This arm carries the front left motor of a folding quadcopter and hides its wires. Datum: the hinge axis and the underside of the arm's eye, x outward along the arm.

- Hinge: a 6 mm post on the body, with 8 mm between floor and cap. The arm turns 117.5° by hand. A sprung tooth on the body, at 4.85 mm radius, must find a hold at both ends, and a wall stops the open arm at its neck. A block 2 mm high on the floor stops the folded arm at x 7.4 to 8.9, on its other flank.
- Motor: axis at x 74, 5.9 mm toward the nose, standing at z 5.3. Its three-lobed foot has M1.6 holes on an 11 mm circle. The 18 mm bell starts 3 mm over the foot's underside.
- Wires: three of 0.9 mm, with a plug 9 x 2 mm already on. They run to the hinge and into the body.
- Cover: closes the arm from below, with screws at x 15 and 56.5.
- Folded, the arm passes over another rotor, so keep above z -7.

Thrust is 0.9 N, motor reaction 11 mN·m. Expect crashes. 100,000 a year.

Thrust bends the arm with 0.9 N x 74 mm = 67 N·mm at the hinge, but crashes will be worse, so I want a deep, closed section in a tough plastic. The arm is an ABS injection moulding: a channel 8.6 mm wide with 1.1 mm walls, open below, which its cover turns into a box. It draws from a two-plate mould.

The eye is a ring 7.8 mm deep, which leaves 0.2 mm of end play under the cap. Two notches take the tooth. Each is set slightly off toward its stop, so the tooth keeps pushing the arm home. A rib ties the ring to the first screw boss, because the wall is cut open beside it for the wires.

At the far end a cup of 9.4 mm radius holds the motor. A 0.8 mm step round the lobes centres and clocks it. A 9.8 mm wide opening in the seat lets the plug through, so motors can arrive with plugs fitted. The cup's rim ends 0.4 mm under the bell.

The part in build123d (millimetres):

```python
"""Front left arm."""

import math
from functools import cache
from build123d import *

WALL = 1.1
DRAFT = 1
FAR = 90  # beyond every piece
PILOT_D = 1.1
PILOT_DEEP = 4.5
BOSS_D = 3.4
SWEEP = 27.5
FOLD = 117.5
FRONT_FLOOR = 33.8
REAR_FLOOR = 9.3
END_PLAY = 0.1
HINGE_D, HINGE_PLAY, HINGE_FOOT = 6, 0.1, 0.4  # the greased post and the blend at its foot
EYE_R = 5.6
EYE_H = 7.8
EYE_PLATE = 2
HUB_D = 8.2
LEAF_LIFT = 0.8
DETENT_R = 4.85
DETENT_TIP = 0.3
DETENT_PRELOAD = 0.3
HOLD_FLANK, EASE_FLANK = 58, 38  # they keep the arm open, and folded
ARM_L, ARM_OFFSET, ARM_W, CUP_R, RECESS_R = 74, 5.9, 8.6, 9.4, 8.3
ARM_NECK, ARM_FAR, ARM_STEP, ARM_PEAK = 8, ARM_OFFSET + ARM_W / 2, (17, 23), 61
ARM_SCREWS, COVER_BOSS = (15, 56.5), 2.4
ARM_NAMED_Z = 7  # the drafted plan has its named sizes at this height
ARMS = {  # the floor is a level of the body, the rest are heights over the underside of the eye
    "front": dict(floor=FRONT_FLOOR, top=(8.4, 9.2), under=(-3.3, -4.5), seat=5.3),
    "rear": dict(floor=REAR_FLOOR, top=(8.4, 9.0), under=(-3.9, -6.2), seat=0.8),
}
CUP_DEEP = 2.6
ROOT_RIB = [(3, 1.7), (9, 5.5), (13.8, 5.5), (13.8, 6.5), (8.7, 6.5), (2.4, 2.5)]  # from the hub to the first boss
PLUG_WAY, SEAT_STEP = (4.6, 4.9), 0.8  # a motor's plug passes through its seat, and a step centres and clocks its base
MOTOR_PCD = 11
MOTOR_SCREW = 1.6
TUBE_D = 6
LOBE_W = 3.4


def tan(degrees):
    return math.tan(math.radians(degrees))


def outline(corners, inset=0, z=0):
    """A closed wire through corners (x, y, radius) that run anticlockwise, moved in by inset."""
    turns = []
    for k, (x, y, *radius) in enumerate(corners):
        here = Vector(x, y, z)
        into = (here - Vector(*corners[k - 1][:2], z)).normalized()
        out = (Vector(*corners[(k + 1) % len(corners)][:2], z) - here).normalized()
        bend = math.atan2(into.cross(out).Z, into.dot(out))
        inward = Vector(-into.Y - out.Y, into.X + out.X).normalized()
        here += inward * (inset / math.cos(bend / 2))
        if radius and radius[0]:
            r = max(radius[0] - math.copysign(1, bend) * inset, 0.2)
            leg, sag = r * math.tan(abs(bend) / 2), math.copysign(r / math.cos(bend / 2) - r, bend)
            turns.append([here - into * leg, here + inward * sag, here + out * leg])
        else:
            turns.append([here])
    edges = []
    for turn, following in zip(turns, turns[1:] + turns[:1]):
        if len(turn) == 3:
            edges.append(Edge.make_three_point_arc(*turn))
        edges.append(Edge.make_line(turn[-1], following[0]))
    return Wire(edges)


def prism(corners, z0, z1, draft=DRAFT, inset=0):
    """An outline at z0, drawn to z1 and narrowing on the way by draft."""
    return Solid.make_loft([outline(corners, inset, z0), outline(corners, inset + abs(z1 - z0) * tan(draft), z1)], ruled=True)


def slab(x0, x1, y0, y1, z0, z1, draft=DRAFT, r=0):
    """A rectangular prism."""
    (x0, x1), (y0, y1) = sorted((x0, x1)), sorted((y0, y1))
    return prism([(x0, y0, r), (x1, y0, r), (x1, y1, r), (x0, y1, r)], z0, z1, draft)


def peg(x, y, z0, z1, d, draft=0):
    """A round pin of diameter d at z0 that narrows toward z1 by draft."""
    plane, length = Plane((x, y, z0), x_dir=(1, 0, 0), z_dir=(0, 0, z1 - z0)), abs(z1 - z0)
    return Solid.make_cone(d / 2, d / 2 - length * tan(draft), length, plane) if draft else Solid.make_cylinder(d / 2, length, plane)


def across_y(profile):
    """A side view of (x, z) points, drawn along y."""
    return Solid.extrude(Face(Wire.make_polygon([(x, -FAR, z) for x, z in profile])), (0, 2 * FAR, 0))


def boss(x, y, tip, root):
    return peg(x, y, tip, root, BOSS_D, -0.8)


def pilot(x, y, tip, root, deep=PILOT_DEEP):
    """The hole in a boss, with its lead-in."""
    way = math.copysign(1, root - tip)
    return peg(x, y, tip, tip + way * deep, PILOT_D) + peg(x, y, tip, tip + way * 0.3, PILOT_D + 0.4, 35)


def tooth(deep, aside=0):
    """The detent's tooth about the pivot, pointing from -X toward it: its corners, anticlockwise."""
    low, high = aside - DETENT_TIP / 2, aside + DETENT_TIP / 2
    return [(-DETENT_R - deep, low - deep / tan(HOLD_FLANK)), (-DETENT_R, low), (-DETENT_R, high), (-DETENT_R - deep, high + deep / tan(EASE_FLANK))]


NECK_ANGLE = math.degrees(math.atan2(ARM_FAR, ARM_NECK) - math.asin(EYE_R / math.hypot(ARM_FAR, ARM_NECK)))


def arm_outline(inset, z):
    """The plan of an arm: eye, neck, beam, and the flare into the motor cup."""
    near, far = ARM_OFFSET - ARM_W / 2 + inset, ARM_FAR - inset
    eye, cup, flare, throat = EYE_R - inset, CUP_R - inset, 16 + inset, 5.5 + inset
    on = lambda centre, r, degrees: Vector(*centre, z) + Vector(r, 0).rotate(Axis.Z, degrees)
    flare_angle = math.degrees(math.acos((ARM_W / 2 - inset + flare) / (cup + flare)))
    flare_x = ARM_L - (cup + flare) * math.sin(math.radians(flare_angle))
    throat_angle = math.degrees(math.acos((throat - near) / (eye + throat)))
    throat_x = (eye + throat) * math.sin(math.radians(throat_angle))
    arcs = [  # centre, radius, from, to
        ((0, 0), eye, 90 + NECK_ANGLE, 270 + throat_angle),
        ((throat_x, near - throat), throat, 90 + throat_angle, 90),
        ((flare_x, near - flare), flare, 90, 90 - flare_angle),
        ((ARM_L, ARM_OFFSET), cup, -90 - flare_angle, 90 + flare_angle),
        ((flare_x, far + flare), flare, flare_angle - 90, -90),
    ]
    edges = [Edge.make_three_point_arc(on(c, r, a), on(c, r, (a + b) / 2), on(c, r, b)) for c, r, a, b in arcs]
    corner = Vector(ARM_NECK + inset * tan(NECK_ANGLE / 2), far, z)
    return Wire([*edges[:2], Edge.make_line(edges[1] @ 1, edges[2] @ 0), *edges[2:], Edge.make_line(edges[4] @ 1, corner), Edge.make_line(corner, edges[0] @ 0)])


def arm_prism(inset):
    """The plan drawn up with its draft."""
    return Solid.make_loft([arm_outline(inset + (z - ARM_NAMED_Z) * tan(DRAFT), z) for z in (-8, 12)], ruled=True)


def arm_back(kind, depth):
    """All that lies under the arm's back, lowered by depth: flat over the neck, rounded along the beam, ramped into the cup."""
    (low, high), rim = ARMS[kind]["top"], ARMS[kind]["seat"] + CUP_DEEP
    half, r = ARM_W / 2 + 0.05 - depth * 0.8, 1.7 - depth * 0.8
    stations = [(-8, -8, 14, EYE_H), (6, 2, 14, EYE_H), (14, 10, half, EYE_H), (20, 12.3, half, EYE_H), (26, 18, half, low),
                (57, 57, half, high - 0.1), (ARM_PEAK - depth / 2, ARM_PEAK - depth / 2, half + 0.8, high),
                (64.5 - depth / 2, 64.5 - depth / 2, 12, rim), (86, 86, 14, rim)]
    sections = []
    for x_near, x_far, width, top in stations:
        along = Vector(x_far - x_near, 2 * width)
        plane = Plane(((x_near + x_far) / 2, ARM_OFFSET, 0), x_dir=along, z_dir=(along.Y, -along.X, 0))
        w = along.length / 2
        sections.append(plane * outline([(-w - 0.4, -9), (w + 0.4, -9), (w, top - depth, r), (-w, top - depth, r)]))
    return Solid.make_loft(sections, ruled=True)


def arm_under(kind, x):
    step, end = ARMS[kind]["under"]
    if x < ARM_STEP[0]:
        return 0
    return step + (end - step) * min((x - ARM_STEP[1]) / (ARM_L - CUP_R - ARM_STEP[1]), 1)


def below_arm(kind, rise=0):
    """All that lies below the arm's stepped underside, raised by rise."""
    step, end = ARMS[kind]["under"]
    line = [(-40, 0), (ARM_STEP[0] + rise * 0.3, 0), (ARM_STEP[1] + rise * 0.3, step), (ARM_L - CUP_R, end), (130, end)]
    return across_y([(x, z + rise) for x, z in line] + [(130, -FAR), (-40, -FAR)])


def eye_hub():
    """The eye is a ring as deep as the arm's neck; it is thinner where the wires pass."""
    return peg(0, 0, -1, EYE_H, HUB_D, -0.6) + prism([(0, 0), (-9, 5.8), (-9, -9), (9, -9), (9, 2.4)], -1, EYE_H, -DRAFT)


def eye_mouth():
    """The wires leave the arm here."""
    side = [(0, 0), (2.2, 4), (0.6, 9), (-9, 9), (-9, 5.6)]
    return prism(side, EYE_H - EYE_PLATE, -1, -DRAFT) - eye_hub()


def eye_notches():
    """Open and folded. Each is set off toward its stop, so that the tooth stays on one flank."""
    notches = ((-SWEEP, DETENT_PRELOAD / tan(HOLD_FLANK)), (FOLD - SWEEP, -DETENT_PRELOAD / tan(EASE_FLANK)))
    top = EYE_H - EYE_PLATE
    return [Rot(0, 0, turn) * prism(tooth(1.3, aside), top, -1, -0.55, (top + END_PLAY - LEAF_LIFT) * tan(0.55)) for turn, aside in notches]


def eye_bore():
    d = HINGE_D + HINGE_PLAY
    return peg(0, 0, EYE_H, -1, d, -0.6) + peg(0, 0, HINGE_FOOT + 0.1, -1, d + 0.1, -45)


def motor_foot(play=0):
    """The plan of a motor's base, with three lobes."""
    with BuildSketch() as foot:
        Circle(TUBE_D / 2 + 0.6 + play)
        with PolarLocations(MOTOR_PCD / 4, 3):
            SlotCenterToCenter(MOTOR_PCD / 2, LOBE_W + 2 * play)
    return foot.sketch


def seat_step():
    """It stands on the motor's seat, round the lobes of the base."""
    lobes = motor_foot(0.1)
    with BuildPart() as step:
        add(peg(0, 0, -0.3, SEAT_STEP, 2 * RECESS_R + 0.4) & prism([(0, 0), (-7, -9.3), (10, -9.3), (10, 9.3), (-7, 9.3)], -1, 2, 0))
        extrude(lobes, amount=SEAT_STEP, mode=Mode.SUBTRACT)
    return step.part


def arm_room(kind, wall):
    """The channel inside an arm, for a wall of that thickness."""
    with BuildPart() as room:
        add(arm_prism(wall))
        add(arm_back(kind, wall), mode=Mode.INTERSECT)
        add(peg(ARM_L, ARM_OFFSET, ARMS[kind]["seat"] - wall, 13, 2 * (RECESS_R + wall + 0.3), -DRAFT), mode=Mode.SUBTRACT)
        add(peg(0, 0, EYE_H - EYE_PLATE * wall / WALL, 13, 2 * EYE_R + 1), mode=Mode.SUBTRACT)
    return room.part


def arm_pinhole(kind, x):
    """The hole in the arm's back over a screw."""
    return peg(x, ARM_OFFSET, arm_under(kind, x) + COVER_BOSS + PILOT_DEEP, 11, PILOT_D + 0.1, -0.6)


@cache
def arm(kind):
    seat = ARMS[kind]["seat"]
    with BuildPart() as part:
        add(arm_prism(0))
        add(arm_back(kind, 0), mode=Mode.INTERSECT)
        add([below_arm(kind), arm_room(kind, WALL) - eye_hub(), eye_mouth()], mode=Mode.SUBTRACT)
        add(peg(ARM_L, ARM_OFFSET, seat, 13, 2 * RECESS_R, -DRAFT), mode=Mode.SUBTRACT)
        add(Pos(ARM_L, ARM_OFFSET, seat) * seat_step())
        add(prism(ROOT_RIB, 0, EYE_H - 0.6, -0.55) - across_y([(5, -1), (5, 0), (6.5, WALL + 0.1), (10.5, WALL + 0.1), (12.2, COVER_BOSS + 0.1), (20, COVER_BOSS + 0.1), (20, -1)]))
        for x, top in zip(ARM_SCREWS, (EYE_H, ARMS[kind]["top"][1] - 0.1)):
            tip = arm_under(kind, x) + COVER_BOSS
            add(boss(x, ARM_OFFSET, tip, top - 0.6))
            add([pilot(x, ARM_OFFSET, tip, top), arm_pinhole(kind, x)], mode=Mode.SUBTRACT)
        add([eye_bore(), *eye_notches()], mode=Mode.SUBTRACT)
        with Locations((ARM_L, ARM_OFFSET, seat)):
            Cylinder(2, 4, mode=Mode.SUBTRACT)  # clears the shaft's end
            with PolarLocations(MOTOR_PCD / 2, 3):
                Cylinder(MOTOR_SCREW / 2 + 0.1, 4, mode=Mode.SUBTRACT)
        with Locations((ARM_L, ARM_OFFSET, seat)):
            add(slab(-9, -PLUG_WAY[0], -PLUG_WAY[1], PLUG_WAY[1], -2, 1, 0, 0.4) & peg(0, 0, -2, 1, 2 * RECESS_R - 0.1), mode=Mode.SUBTRACT)
    return part.part


shape = arm("front")
hand = -1

result = shape if hand > 0 else shape.mirror(Plane.XZ)
```
